- 500 a year, for the outer side of a robot's upper arm, over the shoulder screws and a harness clamp.
- Datum: shoulder axis; y outward along it, z up the arm. Angles count from up toward the front.
- The seat is flat at y=148, in a round recess of radius 88.4.
- M3 threads in the seat, 6.5 mm deep: radius 81.5 at 38° and -21°, radius 62 at 188°.
- The arm's outline is a hub of R79.5, joined to one of R67 at z=365 by edges hollowed to R6000 in front and R520 behind. From y=134 outward its flank leans in at 34°.
- Above the recess the arm's outer face lies at about y=160.6 in the middle, and is crowned to R450 across.
- Clamp, screw and earth lead rise up to 6 mm above the seat; the clamp's screw is at radius 51.5, 30°.
- Seen from outside; knocks only; IP40.

The cover has to continue a curved casting, so its shape follows the arm's outline rather than a plain disc. Injection moulded ABS gives that shape, and there is no load to ask for more.

From the seat the sides carry on at the arm's 34°, which is also generous draft. They then step in to a flat face at y=172. Toward the beam that face falls away in a large curve to about y=160, level with the casting at the middle of the recess's edge. The casting is crowned across and the cover is not, so near the front end of that edge the cover stands some 4 mm proud. The upper edge follows the recess with 0.4 mm of play at the seat.

The wall is 2.5 mm, which leaves some 16 mm between the seat and the inside of the cover at the clamp's screw. Three bosses reach down to the seat. The floors of their sinks stand 6.5 mm above it, so M3 screws of 12 mm give 5.5 mm of thread.

The model, in FreeCAD:

```python
"""J2 cover."""

import math
import FreeCAD as App
import Part
from FreeCAD import Vector

ARM_LENGTH = 365
CLEAR = 3.4
COVER_WALL, COVER_BOSS, COVER_SINK = 2.5, 11, 6.6
HUB_R = (79.5, 67)
FRONT_SWEEP, BACK_SWEEP = 6000, 520  # radii of the beam's hollow edges
FACET_Y = 134
FACET = 34
CROWN_Y = 163
J2_COVER_SEAT, J2_COVER_R, J2_COVER_TOP, J2_COVER_GRIP = 148, 88, 172, 6.5
FRONT, LEFT, UP, DOWN = Vector(1, 0, 0), Vector(0, 1, 0), Vector(0, 0, 1), Vector(0, 0, -1)
J2_COVER_SCREWS = [(81.5, 38), (81.5, -21), (62, 188)]  # radius and angle about the joint


def about_joint(shape, angle):
    """Lays a shape's z axis along the joint, which looks left. Angles count from +z toward +x."""
    axis = App.Rotation(UP, FRONT, LEFT, "ZXY")
    return shape.transformed(App.Placement(Vector(), axis * App.Rotation(Vector(0, 0, 1), angle)).toMatrix())


def arm_outline(y, inset):
    """The beam seen from the side: two hubs joined by a nearly straight front and a hollow back."""
    hubs, centres, tangents = [Vector(0, y, 0), Vector(0, y, ARM_LENGTH)], [], []
    for way, sweep in ((1, FRONT_SWEEP), (-1, BACK_SWEEP)):
        a, b = HUB_R[0] + sweep, HUB_R[1] + sweep
        z = (a * a - b * b + ARM_LENGTH**2) / (2 * ARM_LENGTH)
        centre = Vector(way * math.sqrt(a * a - z * z), y, z)
        centres.append(centre)
        tangents.append([hub + (centre - hub).normalize() * (r - inset) for hub, r in zip(hubs, HUB_R)])
    front, back = tangents
    ends = [(p - hub).cross(LEFT) for p, hub in zip(front, hubs)]
    spline = Part.BSplineCurve()
    spline.interpolate(Points=front, InitialTangent=ends[0], FinalTangent=ends[1])
    arcs = [
        Part.Arc(front[1], hubs[1] + UP * (HUB_R[1] - inset), back[1]),
        Part.Arc(back[1], centres[1] + FRONT * (BACK_SWEEP + inset), back[0]),
        Part.Arc(back[0], hubs[0] + DOWN * (HUB_R[0] - inset), front[0]),
    ]
    return Part.Wire([spline.toShape()] + [arc.toShape() for arc in arcs])


def facet_inset(y):
    return (y - FACET_Y) * math.tan(math.radians(FACET))


def crown(wall):
    """The cover's flat face, which sinks back toward the beam, as a block across the arm."""
    top, r = J2_COVER_TOP - wall, 300
    corner, ridge = Vector(-90, top, 10), Vector(-90, CROWN_Y - 4.5 - wall, 100)
    u, v = DOWN, (ridge - corner).normalize()
    half = u.getAngle(v) / 2
    run = r / math.tan(half)
    start, end = corner + u * run, corner + v * run
    arc = Part.Arc(start, corner + (u + v).normalize() * (r / math.sin(half) - r), end)
    rest = Part.makePolygon([end, ridge, Vector(-90, 140, 100), Vector(-90, 140, -90), Vector(-90, top, -90), start])
    return Part.Face(Part.Wire([arc.toShape()] + rest.Edges)).extrude(Vector(180, 0, 0))


def j2_cover():
    """Carries on the arm's facet, then swells to a flat face that sinks back into the beam."""
    bodies, step = [], J2_COVER_SEAT + 9
    for wall in (0, COVER_WALL):
        seat = J2_COVER_SEAT - (1 if wall else 0)
        levels = [
            (seat, facet_inset(seat) + 1.2 * wall),
            (step - 0.7 * wall, facet_inset(step) + 0.75 * wall),
            (step + 2 - 0.7 * wall, 21 + 0.7 * wall),
            (J2_COVER_TOP + 3, 35 + 1.4 * wall),
        ]
        body = Part.makeLoft([arm_outline(*level) for level in levels], True, True)
        body = body.common(crown(wall))
        cone = Part.makeCone(J2_COVER_R + 0.2 - wall, J2_COVER_R - 0.8 - wall, 40, Vector(0, 0, 140))
        bodies.append(body.common(about_joint(cone, 180)))
    return bodies


skin, hollow = j2_cover()

bosses, sinks, holes = [], [], []
for r, angle in J2_COVER_SCREWS:
    seat, head = Vector(r, 0, J2_COVER_SEAT), Vector(r, 0, J2_COVER_SEAT + J2_COVER_GRIP)
    bosses.append(about_joint(Part.makeCone(COVER_BOSS / 2 - 0.2, COVER_BOSS / 2 + 0.6, 40, seat), angle))
    sinks.append(about_joint(Part.makeCone(COVER_SINK / 2, COVER_SINK / 2 + 0.8, 40, head), angle))
    holes.append(about_joint(Part.makeCylinder(CLEAR / 2, J2_COVER_GRIP, seat), angle))

for boss in bosses:
    hollow = hollow.cut(boss)

shell = skin.cut(hollow)
for cutter in sinks + holes:
    shell = shell.cut(cutter)

result = shell.removeSplitter()
Part.show(result)
```
